The control front of a countertop oven, above its door, needs a cover that fingers press and cloths wipe all day. 2,000 a year. Sizes are from the centreline, the lower edge (up) and the front face (back).

- Height 173; side panels' inner faces at ±349.
- It stands on a frame with pilots for 4.2 mm screws, 50 back, at ±120 and ±320.
- The lid's front edge starts 2 back, its top face 172 up, and must be covered.
- Touch screen, front 130 x 98, centred 85 up.
- Snap-in rocker for a 22 x 30 opening, at -214, 86 up.
- USB type A socket at +214, 80 up.
- A sliding cover for that socket has two 6 mm pegs at +178 and +250, 82 up when closed. It lifts 16.
- A magnet switch with an M6 thread looks down at the door, at -150, 17 back.

All the controls meet in this sheet, so most of its openings follow from the bought units. It is 1 mm stainless 304, laser cut, folded on four sides and belt finished.

The lower flange is 60 deep, to reach the frame's screws 50 back through 5.5 mm holes. It also has an 8.7 mm hole for a clinch nut that holds the magnet switch. The top flange is 12 deep, so it laps 10 over the lid's front edge and covers it. Side flanges, 30 deep, come up to the side panels and stiffen the ends.

The screen's opening is 131 x 99, half a millimetre clear all round; the rocker's is 22.2 x 30.2 and the socket's 15 x 8. The cover's pegs run in two upright slots, 6.6 x 22.3. That is the peg plus 16 mm of lift and 0.3 mm of play, so the slot ends also limit the travel.

The model, in CadQuery:

```python
"""Fascia."""

import cadquery as cq

SKIN = 1
CLEAR = 5.5
WIDTH, HEIGHT = 700, 642
SIDE = WIDTH / 2
DECK_Z = 469
INSIDE = SIDE - 3  # half width of the chassis
SCREEN_Z = 554
SCREEN_W = 130
SCREEN_H = 98
CONTROL_X, ROCKER_Z, BADGE_Z = 214, 555, 559
BADGE_LIFT = 16
PEG_X = 36
PEG_DROP = 8
PEG_D = 6
USB_DROP = 10
DOOR_T = 34
BEND = 2 * SKIN  # outer bend radius


def window(x, z, length, width, radius):
    outline = cq.Sketch().rect(length, width).vertices().fillet(radius)
    return (
        cq.Workplane("XZ", origin=(x, 0, z - DECK_Z))
        .placeSketch(outline)
        .extrude(4.5, both=True)
    )


h = HEIGHT - DECK_Z

# front panel with its top lip and bottom flange
front = (
    cq.Workplane("YZ")
    .moveTo(12, h)
    .lineTo(BEND, h)
    .tangentArcPoint((-BEND, -BEND))
    .lineTo(0, BEND)
    .tangentArcPoint((BEND, -BEND))
    .lineTo(60, 0)
    .lineTo(60, SKIN)
    .lineTo(BEND, SKIN)
    .tangentArcPoint((-SKIN, SKIN))
    .lineTo(SKIN, h - BEND)
    .tangentArcPoint((SKIN, SKIN))
    .lineTo(12, h - SKIN)
    .close()
    .extrude(INSIDE, both=True)
)

# side flanges
half = SIDE - SKIN
sides = (
    cq.Workplane("XY", origin=(0, 0, 3))
    .moveTo(-half, 30)
    .lineTo(-half, BEND)
    .tangentArcPoint((BEND, -BEND))
    .lineTo(half - BEND, 0)
    .tangentArcPoint((BEND, BEND))
    .lineTo(half, 30)
    .lineTo(half - SKIN, 30)
    .lineTo(half - SKIN, BEND)
    .tangentArcPoint((-SKIN, -SKIN))
    .lineTo(BEND - half, SKIN)
    .tangentArcPoint((-SKIN, SKIN))
    .lineTo(SKIN - half, 30)
    .close()
    .extrude(h - 6)
)

fascia = front.union(sides)
fascia = fascia.cut(window(0, SCREEN_Z, SCREEN_W + 1, SCREEN_H + 1, 1))
fascia = fascia.cut(window(-CONTROL_X, ROCKER_Z, 22.2, 30.2, 0.5))  # 22 x 30 rocker cut-out
fascia = fascia.cut(window(CONTROL_X, BADGE_Z - USB_DROP, 15, 8, 1))  # USB type A
for x in (CONTROL_X - PEG_X, CONTROL_X + PEG_X):
    fascia = fascia.cut(
        window(x, BADGE_Z - PEG_DROP + BADGE_LIFT / 2, PEG_D + 0.6, PEG_D + 0.3 + BADGE_LIFT, 3.2)
    )

# screw holes and door reed hole in the bottom flange
screws = (
    cq.Workplane("XY")
    .pushPoints([(x, 50) for x in (-320, -120, 120, 320)])
    .circle(CLEAR / 2)
    .extrude(4, both=True)
)
door_reed = cq.Workplane("XY").center(-150, DOOR_T / 2).circle(8.7 / 2).extrude(4, both=True)
fascia = fascia.cut(screws).cut(door_reed)

result = fascia
```
